It carries one end of a side guide on a roller conveyor and moves it 140 mm inward from the position given here. 800 a year. Datum: y from the conveyor's centre, z from the floor, x from the middle of the gap.

- Gap: 38 mm, between 50 mm rollers whose tops are at z = 550. Loads pass over it.
- Guide rod: 12 mm, at z = 530, in two bushes 16 mm across and 20 long.
- Lead screw: z = 484, with a nut 18 mm across and 30 long, which needs adjusting.
- Pulley on the screw: from y = 286 outward, 25 mm across.
- Belt: y = 310.5 to 317.5, top at z = 548.7.
- Rail: y = 322. On the belt's side a guard on it reaches in to y = 320.5, from z = 558 to 573.
- Guide: running face at y = 301, 12 thick, 30 high, centred at z = 614, held by an M5 screw.
- Rod and screw shift 1.5 mm along x when belts are tightened; the guide doesn't.
- Worst push: 600 N outward on the guide.

The push acts 130 mm above the screw, so the carrier wants to tip: 600 × 130 = 78 Nm. The rod has to hold that. I make the body 70 mm long on it, with a bush at each end. Their middles are 50 mm apart and take 1.56 kN each, or 6.5 MPa on the bronze.

It is a flat profile with cross bores, so it is milled from 24 mm thick 6061, which leaves 7 mm to each roller. The body's top, at z = 544, stays 6 mm under the load. An arm rises outside the running face, over the belt, to a 7 mm lug behind the guide. Its neck, between load and belt, is only 6 mm thick. There 600 N make 600 × 65 / 144 = 271 MPa, about the metal's yield strength: the carrier's weak spot. The rod is weaker still: 78 Nm bend it with 78 000 / 170 = 460 MPa, and its C45 may yield at 340. So neither safely bears the 600 N: before the carrier is made, the drive must be limited to 300 N, which leaves 135 MPa in the neck and 230 MPa in the rod.

Below z = 504 the body ends at y = 278, so that it clears the pulley. The nut turns in its reamed seat until the guide is square; then a set screw locks it. The guide's hole is 9 mm wide for an M5, which allows the belt adjustment.

The part in FreeCAD (millimetres):

```python
"""Guide carrier. Slides in the gap between two rollers; x across the gap from its middle, y from the conveyor's centre, z from the floor."""

import FreeCAD as App
import Part
from FreeCAD import Vector

X, Y, Z = Vector(1, 0, 0), Vector(0, 1, 0), Vector(0, 0, 1)
LEAD_IN = 0.5
ROLLER_TOP = 550
GUIDE_Y = 301
GUIDE_Z = 614
GUIDE_T = 12
WIDTH_SCREW_Z = 484
WIDTH_ROD_Z = 530
SLIDE_Y = (237, 307)
SLIDE_W = 24
NUT_BOSS_Y, NUT_BOSS_TOP = 278, 504  # a carrier is cut back round the lead screw, to pass over its pulley
SCREW_SLIDE = 1.5


def holes(points, way, d, depth):
    """Round holes that reach depth to each side of their points."""
    return [Part.makeCylinder(d / 2, 2 * depth, Vector(*p) - way * depth, way) for p in points]


def lead_in(points, way, d, size=LEAD_IN):
    """Cones that widen the mouths of holes; way points out of the face."""
    return [Part.makeCone(d / 2, d / 2 + size, size, Vector(*p) - way * size, way) for p in points]


(inner, outer), back, top = SLIDE_Y, GUIDE_Y + GUIDE_T, ROLLER_TOP - 6
profile = [(inner, 470), (NUT_BOSS_Y, 470), (NUT_BOSS_Y, NUT_BOSS_TOP), (outer, NUT_BOSS_TOP), (outer, 551), (back + 7, 560), (back + 7, 624), (back, 624), (back, 594),
           (GUIDE_Y, 588), (GUIDE_Y, top), (inner, top)]
outline = Part.makePolygon([Vector(-SLIDE_W / 2, y, z) for y, z in profile + profile[:1]])
carrier = Part.Face(outline).extrude(X * SLIDE_W)

corners = [Vector(0, y, z) for y, z in ((NUT_BOSS_Y, NUT_BOSS_TOP), (outer, 551), (back, 594), (GUIDE_Y, top))]
carrier = carrier.makeFillet(5.5, [e for e in carrier.Edges if any((e.CenterOfMass - c).Length < 0.01 for c in corners)])

for z, d in ((WIDTH_SCREW_Z, 18), (WIDTH_ROD_Z, 16)):  # H7, for the nut and two bushes
    carrier = carrier.cut(holes([(0, inner, z)], Y, d, outer - inner + 1))
    carrier = carrier.cut(lead_in([(0, inner, z)], Y * -1, d))
carrier = carrier.cut(holes([(0, back, GUIDE_Z)], Y, 5 + 2 * SCREW_SLIDE + 1, 8))  # wide, so that the carrier can follow its lead screw when the belt is tensioned
carrier = carrier.cut(holes([(0, inner + 15, WIDTH_SCREW_Z - 14)], Z, 5, 8))  # a set screw locks the nut, once the guide stands square

result = carrier
Part.show(result)
```
